A drone's arm folds sideways for transport, and this is the inner half of the joint. Datum: the butting face at z = 0 on the arm's axis, the aircraft toward −z.

- Inboard: a carbon tube, 30 mm outside and 28 inside, ending at z −15. It must not turn in the fitting.
- Outboard: the other half, 34.3 mm across. Its tongue is 10 mm wide, with its end and flat back 4 mm from the hinge axis. The hinge is a 4 × 18 mm spring pin across the arm at y 11.5. It swings 90 degrees and must stop there.
- Over both: a hand-turned sleeve, internal thread M38 × 1.5 from z −32 to −22, smooth 34.4 mm bore from z −16 outward. Vibration must not loosen it.
- Inside: two 3.4 mm leads and one of 2 mm, which flex with the fold.

Full thrust bends the joint with 24 N m. 800 a year, used outdoors.

Nearly every surface is round about the arm, so the fitting is turned, and only the fork is milled. I use 7075-T6 because the walls are thin: about 3 mm under the thread and 2 mm where the barrel passes over the tube's end.

The tube is bonded in a 30.2 mm socket, 25 mm deep. The 24 N m shears the glue with about 24,000 / (π × 15² × 25) = 1.4 MPa. A 2 mm dowel through the wall stops it turning.

The external thread is 9 mm long. Ahead of it the barrel drops to 34.3 mm, so the sleeve slides over. A groove with a 32 mm floor takes a 1.5 mm O-ring, squeezed to 1.2 mm by the sleeve's bore; its drag keeps the sleeve tight.

The fork is 10.2 mm wide and grips the pin in 3.98 mm holes. A ledge in its floor, 4 mm behind the face, catches the tongue's back at 90 degrees. The 16 mm bore leaves the leads room to flex. Each fold drags the live leads over its edges, and sharp ones can cut their insulation, so the edges at both ends of the bore, and where the fork cuts into it, are rounded to a 1 mm radius. The leads bend over the edges of the other half's bore as well, so I ask its designer for the same radius there.

The part in CadQuery (millimetres):

```python
"""Root fitting."""

import math

import cadquery as cq

BOND = 0.1
ARM_D = 30
BONDED_BORE = ARM_D + 2 * BOND  # epoxy, 0.1 a side at least on the ground tube
CLOCK_EDGE = 4.5
CLOCK_SEAT = 1.98
BARREL_D, CABLE_BORE = 34.3, 16
ROOT_L = 40
ROOT_FLOOR = 15
THREAD_D = 38
THREAD_FROM = -31.5
THREAD_TO = -22.5
ROOT_COLLAR_D = 35.8
SEAL_Z = -10
SEAL_D = 32
SEAL_W = 2
PIN_Y = 11.5
PIN_D = 4
PIN_L = 18
KNUCKLE_R = 4
FORK_W = 10.2
PIN_SEAT = PIN_D - 0.02
NOTCH_Y = 4.5
NOTCH_R = 2
LEDGE_Y, TONGUE_PLAY = 14.5, 0.5  # folded, the tongue's flat back lies on a ledge in the fork; its round end swings clear
EDGE_R, EDGE_LAP = 1, 0.01  # the leads rub on the bore's edges; the cuts that round them start a hair inside the bore, to cross its wall cleanly


def at(z):
    return cq.Workplane("XY", origin=(0, 0, z))


def lathe(points):
    """A turned body from the (diameter, z) corners of its half section."""
    return cq.Workplane("XZ").polyline([(d / 2, z) for d, z in points]).close().revolve(360, (0, 0, 0), (0, 1, 0))


def notch_sketch(lug):
    """End view of the room on both sides of the knuckle; lug is the knuckle's width."""
    x, y = lug / 2 + BARREL_D / 4, NOTCH_Y + BARREL_D / 4
    return (
        cq.Sketch()
        .push([(x, y), (-x, y)])
        .rect(BARREL_D / 2, BARREL_D / 2)
        .reset()
        .vertices()
        .fillet(NOTCH_R)
        .reset()
    )


def knuckle_waste():
    """What is cut right across the end of the fitting, drawn as seen along the pin."""
    return (
        cq.Workplane("YZ")
        .moveTo(-BARREL_D, 0)
        .lineTo(PIN_Y - KNUCKLE_R, 0)
        .threePointArc((PIN_Y, KNUCKLE_R), (PIN_Y + KNUCKLE_R, 0))
        .lineTo(PIN_Y + KNUCKLE_R, -KNUCKLE_R)
        .lineTo(BARREL_D, -KNUCKLE_R)
        .lineTo(BARREL_D, 2 * KNUCKLE_R)
        .lineTo(-BARREL_D, 2 * KNUCKLE_R)
        .close()
        .extrude(BARREL_D, both=True)
    )


def tongue_room(far):
    """End view of the room in the fork, out to y = far; its sides are rounded into the bore."""
    return (
        cq.Sketch()
        .push([(0, far / 2)])
        .rect(FORK_W, far)
        .reset()
        .vertices(">Y")
        .fillet(NOTCH_R)
        .reset()
        .circle(CABLE_BORE / 2 - EDGE_LAP)
        .clean()
        .reset()
        .vertices(cq.selectors.BoxSelector((-FORK_W, 1, -1), (FORK_W, PIN_Y - KNUCKLE_R, 1)))
        .fillet(EDGE_R)
        .reset()
    )


def bore_edge(z):
    """The cut that rounds the bore's upper edge at that height."""
    x, y = CABLE_BORE / 2 + EDGE_R - 2 * EDGE_LAP, z - EDGE_R + 2 * EDGE_LAP
    mid = EDGE_R * math.sqrt(0.5)
    return (
        cq.Workplane("XZ")
        .moveTo(x - 2 * EDGE_R, y)
        .lineTo(x - EDGE_R, y)
        .threePointArc((x - mid, y + mid), (x, y + EDGE_R))
        .lineTo(x, y + 2 * EDGE_R)
        .lineTo(x - 2 * EDGE_R, y + 2 * EDGE_R)
        .close()
        .revolve(360, (0, 0, 0), (0, 1, 0))
    )


def fork_edge():
    """The same cut in the fork's floor, kept between the fork's sides."""
    floor = -KNUCKLE_R - TONGUE_PLAY
    return at(floor).placeSketch(tongue_room(LEDGE_Y)).extrude(-2 * EDGE_R).intersect(bore_edge(floor))


CLOCK_Z = -ROOT_FLOOR - CLOCK_EDGE

socket, a, b = BONDED_BORE, THREAD_FROM, THREAD_TO
fitting = lathe([
    (socket + 1, -ROOT_L), (ROOT_COLLAR_D - 1, -ROOT_L), (ROOT_COLLAR_D, 0.5 - ROOT_L), (ROOT_COLLAR_D, a), (THREAD_D, a),
    (THREAD_D, b), (BARREL_D, b), (BARREL_D, SEAL_Z - SEAL_W / 2), (SEAL_D, SEAL_Z - SEAL_W / 2),
    (SEAL_D, SEAL_Z + SEAL_W / 2), (BARREL_D, SEAL_Z + SEAL_W / 2), (BARREL_D, KNUCKLE_R + 1), (CABLE_BORE, KNUCKLE_R + 1), (CABLE_BORE, -ROOT_FLOOR),
    (socket, -ROOT_FLOOR), (socket, 0.5 - ROOT_L),
])
fitting = fitting.edges("%CIRCLE").edges(cq.selectors.RadiusNthSelector(0)).edges("<Z").fillet(EDGE_R)  # the bore's inner end
fitting = (
    fitting.cut(knuckle_waste())
    .cut(at(-KNUCKLE_R).placeSketch(notch_sketch(PIN_L)).extrude(BARREL_D))
    .cut(at(-KNUCKLE_R).placeSketch(tongue_room(BARREL_D)).extrude(BARREL_D))
    .cut(at(-KNUCKLE_R).placeSketch(tongue_room(LEDGE_Y)).extrude(-TONGUE_PLAY))
    .cut(fork_edge())
    .cut(bore_edge(0))
    .cut(cq.Workplane("YZ", origin=(0, PIN_Y, 0)).circle(PIN_SEAT / 2).extrude(BARREL_D / 2, both=True))
    .cut(cq.Workplane("YZ", origin=(0, 0, CLOCK_Z)).circle(CLOCK_SEAT / 2).extrude(BARREL_D))
)

result = fitting
```
